Design the joint piece that lets a buyer attach a drying rack's cross arm to the end of its spine. Distances count from the arm's inner face, where this piece is welded. The spine is a 22 mm square tube with a 19.6 mm bore, and it ends 4.5 mm from that face. An M6 screw comes up through the spine's lower wall at 27 mm and must find at least 5 mm of thread here. The cords press the arm towards the spine with about 1,000 N, all of which reaches this screw, and washing on one side twists the joint by 11 N·m about the spine's axis. Should one side's cord hang slack, the other bends the joint sideways by up to 113 N·m. Everything is painted, roughly 0.07 mm a face, and used outdoors. Annual quantity is 40,000.

A square section stops the arm turning without a second screw. I use 19 mm square tube, which leaves 0.6 mm in the spine's bore, or about 0.46 mm once the spigot is painted. It is 60 mm long, so 55.5 mm sits inside the spine.

The wall is 2 mm. That is too thin to tap for 5 mm of thread, so it takes a countersunk M6 rivet nut in a 9 mm hole. The countersink is 11.3 mm wide and 1.15 mm deep, so the nut's head lies flush and the spigot still slides in. The cord pull bears on the hole's edge with 1,000 / (9 × 2) = 56 MPa.

Galvanised DX51D is enough for that, but not for the slack-cord case, which comes up each time the first cord is tightened before the other. The tube's section modulus is about 645 mm³, so 113 N·m gives 113,000 / 645 = 175 MPa, and DX51D has no guaranteed yield strength. The tube is therefore galvanised S350GD, which yields at 350 MPa or more, twice that stress, and also welds readily. The piece is sawn, drilled and countersunk, then welded all round its root, in the 4.5 mm gap.

The model, in FreeCAD:

```python
"""Arm spigot, of galvanised S350GD square tube."""

import FreeCAD as App
import Part
from FreeCAD import Vector

CORNER = 0.8
ARM_SPIGOT, ARM_SPIGOT_L = 19, 60
SPIGOT_WALL = 2
NUT_HOLE = 9
NUT_HEAD = 11.3
ARM_SCREW = 27  # from the arm's inner face


def square_bar(size, corner):
    bar = Part.makeBox(ARM_SPIGOT_L, size, size, Vector(0, -size / 2, -size / 2))
    long_edges = [e for e in bar.Edges if e.BoundBox.XLength > ARM_SPIGOT_L / 2]
    return bar.makeFillet(corner, long_edges)


def square_tube(size, wall):
    return square_bar(size, CORNER + wall).cut(square_bar(size - 2 * wall, CORNER))


screw_pos = Vector(ARM_SCREW, 0, -ARM_SPIGOT / 2)
hole = Part.makeCylinder(NUT_HOLE / 2, 2 * SPIGOT_WALL, screw_pos)
# 90 degree countersink
countersink = Part.makeCone(
    NUT_HEAD / 2, NUT_HOLE / 2, (NUT_HEAD - NUT_HOLE) / 2, screw_pos
)

spigot = square_tube(ARM_SPIGOT, SPIGOT_WALL).cut(hole.fuse(countersink))

result = spigot
Part.show(result)
```
